Please design the last pinion shaft in the drive of a prosthetic joint. It receives up to 30 Nm from a chain wheel and pulls the output chain with up to 3.6 kN.

Along the shaft, from its outer end:
- 0 to 7 mm: ball bearing, 8 mm bore.
- 7 to 15 mm: chain wheel with a hexagon bore, 10 mm across flats, countersunk to 12.1 mm on its inner side.
- 21.35 and 28.65 mm: the two rows of a heavy 04CH-2 chain, pitch 6.35 mm, inner width 3.1 mm. It drives 30 or 37 teeth, at 3.75:1 or 4.625:1. Its plates leave 10.6 mm free around the axis.
- 33.5 to 41.4 mm: needle bearing without an inner ring, for a 9.52 mm shaft.
- 40.8 mm: PTFE thrust washer, 4.3 × 9 mm.

A fixed 3 mm hexagon rod runs through the whole length. The case is closed and dry; we build ten shafts a year for new joints, and renew each after 100,000 steps.

Two things want a hard surface: the teeth, and the needles that roll directly on the steel. The end that rubs on the PTFE washer need only be smooth. The shaft is therefore 16MnCr5, turned in one piece with its two rows of eight teeth, milled, case-hardened and ground on the journals.

The output chain decides the thickness. Its plates leave 10.6 mm, so the necks beside the teeth are 9 mm across, with 0.5 mm fillets that stay within 10 mm. With the 3.8 mm bore for the rod, 30 Nm gives about 220 MPa of torsion in the neck next to the wheel. Bending from the chain comes on top, so this neck has to be proved by test.

The wheel's hexagon is 9.97 mm across flats. A 13 mm collar, 2 mm thick, stops the wheel on the inner side, and the ball bearing's inner ring holds it on the other. The shaft ends at 40.8 mm, against the washer.

CAD program (CadQuery, mm):

```python
"""Second shaft. Its outer end lies at Z = -4.5, and Z points inward along the shaft."""

import math
import cadquery as cq


def polar(radius, angle, about=(0, 0)):
    return about[0] + radius * math.cos(math.radians(angle)), about[1] + radius * math.sin(math.radians(angle))


CHAIN_PITCH = 6.35
HEAVY_LINKS = (5.2, 7.3, 8.8)
OUTPUT_Z = 20.5
TOOTH_WIDTH, TOOTH_TIP, TOOTH_TAPER, TOOTH_SEAT = 2.8, 1.5, 0.4, 1.7
OUTPUT_ROWS = [OUTPUT_Z - HEAVY_LINKS[1] / 2, OUTPUT_Z + HEAVY_LINKS[1] / 2]
SECOND_BEARING = (8, 22, 7)
NEEDLE_BEARING = (9.52, 14.29, 7.92)
THRUST_WASHER, THRUST_FLOAT = (4.3, 9, 0.8), 0.1  # bore, outside and thickness; and the end play beside it
PLAY = 0.03
BOND = 0.02  # room for retaining compound
LEAD_IN = 0.3
FLOOR = 2.5
ROOF = 30
CLAMP_GAP = 0.2
CARRIER_FLANGE, CARRIER_LENGTH = 1, 8
ROD_BORE = 3.8
NECK, NECK_FILLET, FLAT_FILLET = 9, 0.5, 0.5  # the necks and their fillets stay inside the 10.6 mm that the waisted plates leave free on an 8-tooth pinion
SHOULDER, NECK_LENGTH = NECK + 2 * NECK_FILLET, 2.6
MIDDLE_HEX = 10
MIDDLE_SEAT = 10.5
MIDDLE_COLLAR = 2


def tip_diameter(teeth):
    return CHAIN_PITCH / math.sin(math.pi / teeth) + 2 * TOOTH_TIP - 8 / teeth


def row_section(teeth, z):
    """One row of teeth as turned: it narrows toward the tips."""
    tip, half = tip_diameter(teeth), TOOTH_WIDTH / 2
    return [(tip - 4, z - half), (tip, z - half + TOOTH_TAPER), (tip, z + half - TOOTH_TAPER), (tip - 4, z + half)]


def tooth_gap(teeth, z0, z1):
    """A tooth gap for the chain, at the angle 0."""
    pitch_radius, opening = CHAIN_PITCH / 2 / math.sin(math.pi / teeth), 30 + 90 / teeth
    root = polar(TOOTH_SEAT, 90 + opening, (pitch_radius, 0))
    bend = polar(CHAIN_PITCH, 90 + opening, root)
    middle, tip = [polar(CHAIN_PITCH, opening - 90 + turn, bend) for turn in (15, 30)]
    return (
        cq.Workplane("XY", origin=(0, 0, z0))
        .moveTo(*root)
        .threePointArc((pitch_radius - TOOTH_SEAT, 0), (root[0], -root[1]))
        .threePointArc((middle[0], -middle[1]), (tip[0], -tip[1]))
        .lineTo(pitch_radius + 4, 0)
        .lineTo(*tip)
        .threePointArc(middle, root)
        .close()
        .extrude(z1 - z0)
    )


def end(diameter, z, way):
    """A shaft's chamfered end; way is -1 at its lower end and 1 at its upper."""
    return [(diameter, z - way * LEAD_IN), (diameter - 2 * LEAD_IN, z)][::way]


_low, _outer = FLOOR - SECOND_BEARING[2], SECOND_BEARING[0] - BOND
_inner_boss = ROOF - CARRIER_FLANGE + CARRIER_LENGTH + CLAMP_GAP  # Z of the fixed face behind the thrust washer
_high, _d, _race = _inner_boss - THRUST_WASHER[2] - THRUST_FLOAT, NEEDLE_BEARING[0], ROOF - CARRIER_FLANGE - 0.4
SECOND_SHAFT = [(0, _low), *end(_outer, _low, -1), (_outer, FLOOR + CLAMP_GAP), *end(11.3, FLOOR + CLAMP_GAP, -1), (11.3, MIDDLE_SEAT),
                (13, MIDDLE_SEAT), (13, MIDDLE_SEAT + MIDDLE_COLLAR), (SHOULDER, MIDDLE_SEAT + MIDDLE_COLLAR),
                *[p for z in OUTPUT_ROWS for p in [(SHOULDER, z - TOOTH_WIDTH / 2), *row_section(8, z), (SHOULDER, z + TOOTH_WIDTH / 2)]],
                (SHOULDER, _race), (_d, _race), *end(_d, _high, 1), (0, _high)]
_faces = [z + side * TOOTH_WIDTH / 2 for z in OUTPUT_ROWS for side in (-1, 1)]
SECOND_NECKS = [(MIDDLE_SEAT + MIDDLE_COLLAR, _faces[0]), (_faces[1], _faces[2]), (_faces[3], _faces[3] + NECK_LENGTH)]

shaft = (
    cq.Workplane("XZ")
    .polyline([(d / 2, z) for d, z in SECOND_SHAFT])
    .close()
    .revolve(360, (0, 0), (0, 1))
)

for z0, z1 in SECOND_NECKS:
    neck = (
        cq.Sketch()
        .push([(NECK, (z0 + z1) / 2)])
        .rect(NECK, z1 - z0)
        .reset()
        .vertices()
        .fillet(NECK_FILLET)
    )
    shaft = shaft.cut(cq.Workplane("XZ").placeSketch(neck).revolve(360, (0, 0), (0, 1)))

gap = tooth_gap(8, OUTPUT_ROWS[0] - 2, OUTPUT_ROWS[-1] + 2)
for k in range(8):
    shaft = shaft.cut(gap.rotate((0, 0, 0), (0, 0, 1), 360 * k / 8))

# A hexagon on the shaft, which runs out in a radius at its shoulder.
flats = (
    cq.Workplane("XY", origin=(0, 0, FLOOR))
    .rect(60, 60)
    .polygon(6, (MIDDLE_HEX - PLAY) / math.cos(math.pi / 6))
    .extrude(MIDDLE_SEAT - FLOOR)
    .faces(">Z")
    .edges(cq.selectors.BoxSelector((-MIDDLE_HEX, -MIDDLE_HEX, MIDDLE_SEAT - 1), (MIDDLE_HEX, MIDDLE_HEX, MIDDLE_SEAT + 1)))
    .fillet(FLAT_FILLET)
)
shaft = shaft.cut(flats)

result = shaft.faces(">Z").workplane(origin=(0, 0, _high)).hole(ROD_BORE)
```
